Each driven wheel of a robot mower turns on a short axle outside its gearmotor. This part carries that axle and closes the gearmotor against water. Datum: the gearmotor's flange face, on the axle's axis; distances run outward.

- Gearmotor flange: 64 mm square, screws of 3.5 mm at ±26 mm both ways, a spigot 23.9 mm across and 1 mm high, sealed by an O-ring of 30 x 2 mm.
- Two ball bearings, 12 x 24 x 6 mm, at 1.4 to 7.4 and 10 to 16 mm.
- Shaft seal, 12 x 22 x 7 mm, at 16 to 23 mm.
- The wheel's flat back turns at 24 mm.
- Worst load: 200 N across the axle, 42.5 mm out.
- Long grass winds round the axle; the mower is hosed down.
- 100,000 a year.

With 200 N at 42.5 mm and bearing centres at 4.4 and 13 mm, the outer bearing sees 200 x 38.1 / 8.6 = 890 N. A plastic seat would creep under that, so the housing is aluminium. At 100,000 a year A380 is die-cast close to shape.

The bearing and seal seats are bored in one chucking, which keeps them in line. The bearing seat is 23.99 mm for a light press. It ends at 16 mm in a step down to the 22 mm seal seat, and the outer bearing stops against that step.

The flange is 3.5 mm thick and takes the four screws. A face groove 1.5 mm deep squeezes the 2 mm O-ring by a quarter.

Round the hub stands a second ring, 1.5 mm short of the wheel, with a gutter between them. It keeps winding grass away from the seal. Four ribs tie ring and hub together, and the gutter keeps the casting's walls thin.

CAD program (CadQuery, mm):

```python
"""Axle housing. Carries the axle and closes the gearmotor; its outer ring throws off grass."""

import cadquery as cq

DRAFT = 1
CLEAR_D = 4
BLOCK_SIZE = 64
MOTOR_SCREW = 26
HOUSING_X = 125
HOUSING_FLANGE = 3.5
WHEEL_X = 148
AXLE_SEAL_X = 141
BEARING_SEAT_D, SEAL_SEAT_D = 23.99, 22  # press fits of a 6901 bearing and a 12 x 22 shaft seal


def turned(profile):
    """The body that a profile of (radius, z) sweeps about z."""
    return cq.Workplane("XZ").polyline(profile).close().revolve(360, (0, 0), (0, 1))


nose, seal = WHEEL_X - HOUSING_X, AXLE_SEAL_X - HOUSING_X
gutter = [(20.9, HOUSING_FLANGE + 0.8), (20.1, HOUSING_FLANGE), (15.9, HOUSING_FLANGE), (15.1, HOUSING_FLANGE + 0.8)]

flange = (
    cq.Workplane("XY")
    .placeSketch(cq.Sketch().rect(BLOCK_SIZE, BLOCK_SIZE).vertices().fillet(6))
    .extrude(HOUSING_FLANGE, taper=DRAFT)
    .faces("<Z")
    .workplane(origin=(0, 0, 0))
    .rarray(2 * MOTOR_SCREW, 2 * MOTOR_SCREW, 2, 2)
    .hole(CLEAR_D)
)
rings = turned([(0, 1), (23.8, 1), (23.3, nose - 0.5), (21.6, nose - 0.5), *gutter, (14.5, nose), (0, nose)])
ribs = (
    cq.Workplane("XY", origin=(0, 0, 1))
    .polarArray(18, 45, 360, 4)
    .rect(8.6, 2.8)
    .extrude(nose - 9, taper=2)
)

# seats for two 6901 bearings and a 12 x 22 shaft seal, groove for the O-ring
seats = turned([
    (0, -1), (12.4, -1), (12.4, 0), (BEARING_SEAT_D / 2, 0.5), (BEARING_SEAT_D / 2, seal), (SEAL_SEAT_D / 2, seal),
    (SEAL_SEAT_D / 2, nose - 0.4), (11.4, nose), (0, nose),
])
groove = cq.Workplane("XY", origin=(0, 0, -1)).circle(17.4).circle(14.8).extrude(2.5)

result = flange.union(rings).union(ribs).cut(seats).cut(groove)
```
